Operators lay finished parts of up to 2 kg on a steel rest on top of a spindle head. One of its posts needs a cover so that the steel doesn't mark them. The post is a sharp-edged block, 38 x 18 mm and 52 mm high, standing on a flat plate. A weld with 4 mm legs runs round its foot. The cover must protect the top and most of the sides, and it stays on for good. It meets coolant, oil mist and the occasional knock. We need 40 a year.

Forty covers a year don't pay for a mould, so this one is printed in PETG. It is a plain box, open below, and prints standing on its closed end; the pocket then needs no support.

The pocket is 38.2 x 18.2 mm. That leaves 0.1 mm a side, enough to slide on and hold glue. Walls and top are 1.6 mm thick. Overall the cover is 49 mm high, so its skirt ends 4.6 mm above the plate and clears the 4 mm weld.

Parts touch the outer edges first, so these are rounded to 2.1 mm. The pocket's corners stay square to fit the post, and the plastic between the two is still at least 1.2 mm thick.

The model, in build123d:

```python
"""Post sleeve, drawn as it sits on the post; z = 0 on top of the post, 52 mm above the plate."""

from build123d import *

EDGE = 0.5  # the outer radius is so much more than the wall
LEAD = 1  # edges within this height of the mouth stay sharp
POST_L = 38
POST_W = 18
POST_PLAY = 0.2
SLEEVE_WALL = 1.6
SLEEVE_H = 49
DOWN = (Align.CENTER, Align.CENTER, Align.MAX)
CUT = Mode.SUBTRACT
wall = SLEEVE_WALL
height = SLEEVE_H

with BuildPart() as cover:
    with Locations((0, 0, wall)):
        Box(POST_L + POST_PLAY + 2 * wall, POST_W + POST_PLAY + 2 * wall, height, align=DOWN)
    fillet(cover.edges().filter_by(lambda e: e.center().Z > wall - height + LEAD), wall + EDGE)
    Box(POST_L + POST_PLAY, POST_W + POST_PLAY, height, align=DOWN, mode=CUT)

result = cover.part
```
